The front end of a servo motor carries a bearing and bolts to a machine: 50.8 mm pilot, four M5 screws on a 69.6 mm square driven from behind, motors at 95 mm pitch. Measured back from the mounting face, a 35 x 11 mm bearing starts at 9 mm, behind a turning 1 mm circlip; a 60 mm clamp ring with three M4 screws at 120° on a 24 mm radius holds it; a 26 x 7 mm shaft seal has its back at 4.5 mm; and a housing with a 69 mm bore meets the part at 39.5 mm, drawn up by four M4 rods on a 39 mm radius, 8.5° round from the M5 screws, whose 5 mm nuts lie below the mounting face. Winding ends 63.4 mm across reach forward to 38.9 mm; the part takes 185 N at the bearing, 6.9 N m, 90 °C and water jets; 2,000 a year.

The shape has a deep hollow, corner recesses and bosses, and 2,000 a year pay for a steel die, so it is a gravity die casting in A356, turned where it locates anything.

Seal bore and bearing seat are concentric with the pilot. The seat ends at 19.7 mm, so the bearing stands 0.3 mm proud and the clamp ring presses on it, not on the casting. A 30 mm relief ahead of it keeps the shoulder to the bearing's outer ring.

Three pockets round the seat take out heavy metal and leave three ribs for the clamp screws. The ribs stay thick, and need feeding when cast.

Hollow corners leave a flange 8.4 mm thick and at least 6 mm of room round each M5 screw's axis, enough for its head. The 64 mm cavity clears the winding. A 4 mm spigot enters the housing and has a groove for a 1 mm O-ring. Counterbores 6.5 mm deep hide the rod nuts.

The model, in CadQuery:

```python
"""Front bell."""

import math
import cadquery as cq

BELL_L = 39.5
DRAFT, CORE_DRAFT = 0.6, 2
STOCK = 1.5  # on cast faces that are machined
FLUTE_R, EDGE_R, CAST_R = 10, 0.8, 1.5
LEAD_IN = 0.5
FLANGE_W, FLANGE_T, FLANGE_R = 83.2, 8.4, 2
MOUNT_PITCH, MOUNT_D = 69.6, 5.6
BELL_FLUTE = (26.8, 26.2)
PILOT_D, PILOT_H = 50.8, 2.5
CAVITY_D = 64
POCKET_R, POCKET_W, POCKET_SPAN, POCKET_FLOOR = 25.5, 8, 72, 7
HOUSING_W = 82
FRONT_REGISTER = 69
SPIGOT_L, PLAY = 4, 0.04
GLAND_W = 1.4
GLAND_DEPTH = 0.8
GLAND_AT = 1.2
TIE_R = 39
TIE_ANGLE = 53.5
TIE_SINK = 6.5
M4, M4_CLEAR, M4_SINK_D = 4, 4.5, 12
CLAMP_TAP = 9
FRONT_BEARING, FRONT_BEARING_X = (15, 35, 11), 9  # 6202
SEAL = (14, 26, 7)  # DIN 3760
SHOULDER_D, THROAT_D = 30, 24
CLAMP_R = 24
CLAMP_ANGLE = 90
CLAMP_NIP = 0.3
FRONT_CLAMP_X = FRONT_BEARING_X + FRONT_BEARING[2]


def slope(degrees):
    return math.tan(math.radians(degrees))


def polar(radius, degrees):
    return radius * math.cos(math.radians(degrees)), radius * math.sin(math.radians(degrees))


MOUNT_HOLES = [polar(MOUNT_PITCH / math.sqrt(2), 45 + 90 * k) for k in range(4)]
TIE_HOLES = [polar(TIE_R, TIE_ANGLE + 90 * k) for k in range(4)]
CLAMP_HOLES = [polar(CLAMP_R, CLAMP_ANGLE + 120 * k) for k in range(3)]


def turned(outline):
    """A turned shape from its (diameter, z) outline, closed along the axis."""
    points = [(0, outline[0][1]), *[(d / 2, z) for d, z in outline], (0, outline[-1][1])]
    return cq.Workplane("XZ").polyline(points).close().revolve(360, (0, 0, 0), (0, 1, 0))


def flute(start, end):
    """One corner's hollow, from (distance off the middle, z) to another; the end at the flange is rounded."""
    section = cq.Sketch().rect(4 * FLUTE_R, 4 * FLUTE_R).vertices().fillet(FLUTE_R)
    places = [cq.Location((inset + 2 * FLUTE_R, inset + 2 * FLUTE_R, z)) for inset, z in (start, end)]
    return (
        cq.Workplane("XY")
        .placeSketch(*[section.moved(place) for place in places])
        .loft(ruled=True)
        .faces("<Z").edges().fillet(EDGE_R)
    )


def pocket_outline(z, width):
    """An arc-shaped slot at height z."""
    middle = CLAMP_ANGLE + 60
    first, last = middle - POCKET_SPAN / 2, middle + POCKET_SPAN / 2
    inner, outer = POCKET_R - width / 2, POCKET_R + width / 2
    return (
        cq.Workplane("XY", origin=(0, 0, z))
        .moveTo(*polar(outer, first))
        .threePointArc(polar(outer, middle), polar(outer, last))
        .tangentArcPoint(polar(inner, last), relative=False)
        .threePointArc(polar(inner, middle), polar(inner, first))
        .tangentArcPoint(polar(outer, first), relative=False)
        .close()
        .val()
    )


BELL_HUB = FRONT_CLAMP_X - CLAMP_NIP
BELL_PILOT = [(PILOT_D - PLAY - 2 * LEAD_IN, -PILOT_H), (PILOT_D - PLAY, LEAD_IN - PILOT_H), (PILOT_D - PLAY, 0)]
SPIGOT_D, GLAND_D = FRONT_REGISTER - PLAY, FRONT_REGISTER - 2 * GLAND_DEPTH
GLAND_NEAR, GLAND_FAR = BELL_L + GLAND_AT, BELL_L + GLAND_AT + GLAND_W
BELL_SPIGOT = [(SPIGOT_D, BELL_L), (SPIGOT_D, GLAND_NEAR), (GLAND_D, GLAND_NEAR), (GLAND_D, GLAND_FAR), (SPIGOT_D, GLAND_FAR),
               (SPIGOT_D, BELL_L + SPIGOT_L - LEAD_IN), (SPIGOT_D - 2 * LEAD_IN, BELL_L + SPIGOT_L)]
BELL_BORE = [(CAVITY_D, BELL_L + SPIGOT_L), (CAVITY_D, BELL_HUB), (FRONT_BEARING[1] + 2 * LEAD_IN, BELL_HUB), (FRONT_BEARING[1], BELL_HUB - LEAD_IN),
             (FRONT_BEARING[1], FRONT_BEARING_X), (SHOULDER_D, FRONT_BEARING_X), (SHOULDER_D, FRONT_BEARING_X - 1), (THROAT_D, FRONT_BEARING_X - 1)]
SEAL_BORE = [(SEAL[1] + 2 * LEAD_IN, -PILOT_H), (SEAL[1], 2 * LEAD_IN - PILOT_H), (SEAL[1], SEAL[2] - PILOT_H), (THROAT_D, SEAL[2] - PILOT_H)]

# Drafted body; its full width lies STOCK below the machined flange face
lean = STOCK * slope(DRAFT)
flange = cq.Sketch().rect(FLANGE_W - 2 * lean, FLANGE_W - 2 * lean).vertices().fillet(FLANGE_R - lean)
bell = cq.Workplane("XY").placeSketch(flange).extrude(BELL_L, taper=DRAFT)

hollow = flute((BELL_FLUTE[0], FLANGE_T), (BELL_FLUTE[1], BELL_L + SPIGOT_L + STOCK))
for corner in range(4):
    bell = bell.cut(hollow.rotate((0, 0, 0), (0, 0, 1), 90 * corner))
bell = (
    bell.edges()
    .filter(lambda e: e.BoundingBox().zlen > 20 and max(abs(e.Center().x), abs(e.Center().y)) > HOUSING_W / 2)
    .fillet(EDGE_R * 0.75)
)

# Spigot and pilot
bell = bell.union(turned(BELL_PILOT + BELL_SPIGOT))

# Room for the end turns, bearing seat, and pockets that leave three ribs
bell = bell.cut(turned(BELL_BORE + SEAL_BORE[::-1]))
hub = FRONT_CLAMP_X + STOCK
floor_w = POCKET_W - 2 * (hub - POCKET_FLOOR) * slope(2 * CORE_DRAFT)
pocket = cq.Workplane(
    obj=cq.Solid.makeLoft([pocket_outline(POCKET_FLOOR, floor_w), pocket_outline(hub, POCKET_W)], True)
)
pocket = pocket.faces("<Z").edges().fillet(CAST_R)
for k in range(3):
    bell = bell.cut(pocket.rotate((0, 0, 0), (0, 0, 1), 120 * k))

# Mounting, tie and clamp screws
bell = (
    bell.copyWorkplane(cq.Workplane("XY", origin=(0, 0, BELL_L)))
    .pushPoints(MOUNT_HOLES).hole(MOUNT_D)
    .pushPoints(TIE_HOLES).hole(M4_CLEAR)
    .copyWorkplane(cq.Workplane("XY"))
    .pushPoints(TIE_HOLES).circle(M4_SINK_D / 2).cutBlind(TIE_SINK)
    .copyWorkplane(cq.Workplane("XY", origin=(0, 0, BELL_HUB)))
    .pushPoints(CLAMP_HOLES).hole(M4, CLAMP_TAP)
)

result = bell
```
